A quadcopter's camera and its tilt servo sit in an open-topped cradle. This piece closes the cradle and hangs it, about 10 g in all, under the body. Datum: middle of the tilt axis; x right, y to the tail, z up.

- Cradle: rim z 4.8, 33.6 wide, back at y 27. Two cheeks reach forward to y -4.6; between them, ahead of y 8.6, the camera swings. Bosses with 1.1 pilots at (±13.4, 23.7) and (-13.4, 11).
- Bearings: slots in the cheeks, open at the top, x 15.4 to 16.8 either side. Journals: 3.0 right, 4.4 left. They must not jump out.
- Servo: top z 3.0, x -5.4 to 11.6, y 9.5 to 25.5; must not lift. Its lead leaves upward at (-13.2, 17.5). Its 17-tooth pinion, x 12.4 to 15.1 and y 7.8 to 19.2, drives the camera's 28-tooth sector and reaches up to z 4.7.
- Four rubber dampers at x ±8, y 12.5 and 22.5, with grooves 2.8 in diameter and 1.1 wide. The body is at z 9.5.

100,000 a year.

Since the dampers' grooves take a 1.1 plate, I make the whole lid a flat ABS moulding of that thickness. It carries only about 1 N even at ten times the unit's weight. It is U-shaped in plan, so the camera can swing between the two forward arms.

Everything that must be held down gets a rib or key on the underside, which saves separate clips. A key enters each bearing slot and ends 0.04 above the journal, so the journal turns freely but can't climb out. The keys are 0.2 narrower than the journals. Two ribs at x ±3 reach down 1.8 to the servo's top.

One weak spot remains: the pinion turns only 0.1 under the plate (4.8 - 4.7). Moulding tolerances can use that up, and then it rubs. The underside must get a pocket there, x 12.1 to 15.4, y 11 to 16 and 0.4 deep, which leaves 0.5 of air over the teeth and 0.7 of plate.

Three 1.6 holes pass the screws. The four damper holes are 2.8 with a small lead-in on the upper edge, because the rubber heads are pressed through from above while the lid is still loose in the hand. A 4 x 5 window lets the servo's lead out. The mould parts at the flat upper face.

The part in build123d (millimetres):

```python
"""Cradle lid. The middle of the tilt axis lies at (0, TILT_Y, TILT_Z), not at the origin; the axes run as in the brief."""

import math
from build123d import *

CAMERA_WALL = 1.1
DRAFT = 1.0
SLOPE = math.tan(math.radians(DRAFT))
LEAD_IN = 0.3
CLEAR_D = 1.6
TILT_Y = -73
TILT_Z = 22
TRUNNION_D = 4.4
JOURNAL_D = 3
JOURNAL_PLAY = 0.08
MODULE = 0.6
SECTOR_TEETH = 28
PINION_TEETH = 17
CENTRES, SERVO_DROP = MODULE * (SECTOR_TEETH + PINION_TEETH) / 2, 1
SERVO_Y, SERVO_Z = TILT_Y + math.sqrt(CENTRES ** 2 - SERVO_DROP ** 2), TILT_Z - SERVO_DROP
SERVO_L = 16
SERVO_W = 8
SERVO_NOSE = 4
CRADLE_X, CRADLE_Y, CRADLE_Z = 15.4, (-64.4, -47.2), (13.9, 26.8)  # inside half width; front, inside back; underside, rim
CRADLE_SCREWS = [(13.4, -49.3), (-13.4, -49.3), (-13.4, -62)]
SERVO_LEAD = (-13.2, -55.5)
DAMPERS = [(x, y) for x in (-8, 8) for y in (-60.5, -50.5)]
DAMPER_NECK_D = 2.8


def both(half):
    """A whole outline, anticlockwise, from its right half."""
    return half + [(-x, y, r) for x, y, r in reversed(half) if x > 0]


def oblong(x0, x1, y0, y1, r=0):
    x0, x1 = sorted((x0, x1))
    return [(x0, y0, r), (x1, y0, r), (x1, y1, r), (x0, y1, r)]


def around(x, y, width, length, r=0):
    return oblong(x - width / 2, x + width / 2, y - length / 2, y + length / 2, r)


def moved(corners, inset):
    """The outline with its sides moved inward; inset is a size, or a function of a side's y."""
    sides = []
    for a, b in zip(corners, corners[1:] + corners[:1]):
        way = Vector(b[0] - a[0], b[1] - a[1]).normalized()
        step = inset((a[1] + b[1]) / 2) if callable(inset) else inset
        sides.append((Vector(a[0] - way.Y * step, a[1] + way.X * step), way, step))
    out = []
    for (p, u, step), (q, v, _), (_, _, r) in zip(sides[-1:] + sides[:-1], sides, corners):
        turn = u.cross(v).Z
        point = p + u * ((q - p).cross(v).Z / turn)
        out.append((point.X, point.Y, r and max(r - step * math.copysign(1, turn), 0.3)))
    return out


def ring(corners, z):
    """The closed outline at height z, its corners rounded."""
    points, runs = [Vector(x, y, z) for x, y, _ in corners], []
    for before, here, after, (_, _, r) in zip(points[-1:] + points[:-1], points, points[1:] + points[:1], corners):
        u, v = (before - here).normalized(), (after - here).normalized()
        half = math.radians(u.get_angle(v)) / 2
        reach = r / math.tan(half)
        runs.append((here + u * reach, here + (u + v).normalized() * (r / math.sin(half) - r), here + v * reach, r))
    edges = []
    for (start, middle, end, r), following in zip(runs, runs[1:] + runs[:1]):
        if r:
            edges.append(Edge.make_three_point_arc(start, middle, end))
        edges.append(Edge.make_line(end, following[0]))
    return Wire(edges)


def lofted(*levels):
    """A straight-sided solid through outlines given as (corners, z)."""
    return Solid.make_loft([ring(corners, z) for corners, z in levels], ruled=True)


def stack(corners, *levels):
    """A solid through one outline at several levels, each (z, inset)."""
    return lofted(*((moved(corners, inset), z) for z, inset in levels))


def drafted(corners, root, tip, slope=SLOPE):
    """A rib, pad or pocket that has this outline at z = tip and widens toward z = root."""
    return stack(corners, (root, -abs(tip - root) * slope), (tip, 0))


def post(x, y, d, root, tip, slope=SLOPE * 0.6):
    """A round boss or cored hole of diameter d at z = tip, widening toward z = root."""
    length, plane = abs(tip - root), Plane((x, y, root), x_dir=(1, 0, 0), z_dir=(0, 0, tip - root))
    return Solid.make_cone(d / 2 + length * slope, d / 2, length, plane) if slope else Solid.make_cylinder(d / 2, length, plane)


def damper_lead_ins(face, way):
    return [post(x, y, DAMPER_NECK_D, face, face + way * LEAD_IN, 0.8) for x, y in DAMPERS]


CHEEK_OUT = CRADLE_X + 1.4


def cradle_plan(grow):
    """The cradle from above: a box with two cheeks that reach forward to the tilt axis."""
    front, back, out = TILT_Y - 4.6, CRADLE_Y[1] + CAMERA_WALL + 0.1, CHEEK_OUT + grow
    return both([(CRADLE_X, CRADLE_Y[0], 0), (CRADLE_X, front, 0), (out, front, 0), (out, back, 2)])


rim = CRADLE_Z[1]
with BuildPart() as lid:
    add(stack(cradle_plan(0.8), (rim, 0), (rim + CAMERA_WALL, 0)))
    for d, side in ((JOURNAL_D, 1), (TRUNNION_D, -1)):  # keys that close the bearings
        add(drafted(oblong(side * (CRADLE_X + 0.1), side * CHEEK_OUT, TILT_Y - d / 2 + 0.1, TILT_Y + d / 2 - 0.1), rim, TILT_Z + (d + JOURNAL_PLAY) / 2))
    add([drafted(around(x, SERVO_Y + SERVO_L / 2 - SERVO_NOSE, 1, SERVO_L - 3), rim, SERVO_Z + SERVO_W / 2) for x in (-3, 3)])  # hold the servo down
    with Locations(*[(x, y, rim) for x, y in CRADLE_SCREWS]):
        Hole(CLEAR_D / 2)
    with Locations(*[(x, y, rim) for x, y in DAMPERS]):
        Hole(DAMPER_NECK_D / 2)
    add(damper_lead_ins(rim + CAMERA_WALL, -1), mode=Mode.SUBTRACT)
    with BuildSketch(Plane.XY.offset(rim)):  # way out for the servo's lead
        with Locations(SERVO_LEAD):
            RectangleRounded(4, 5, 1)
    extrude(amount=CAMERA_WALL, mode=Mode.SUBTRACT)

result = lid.part
```
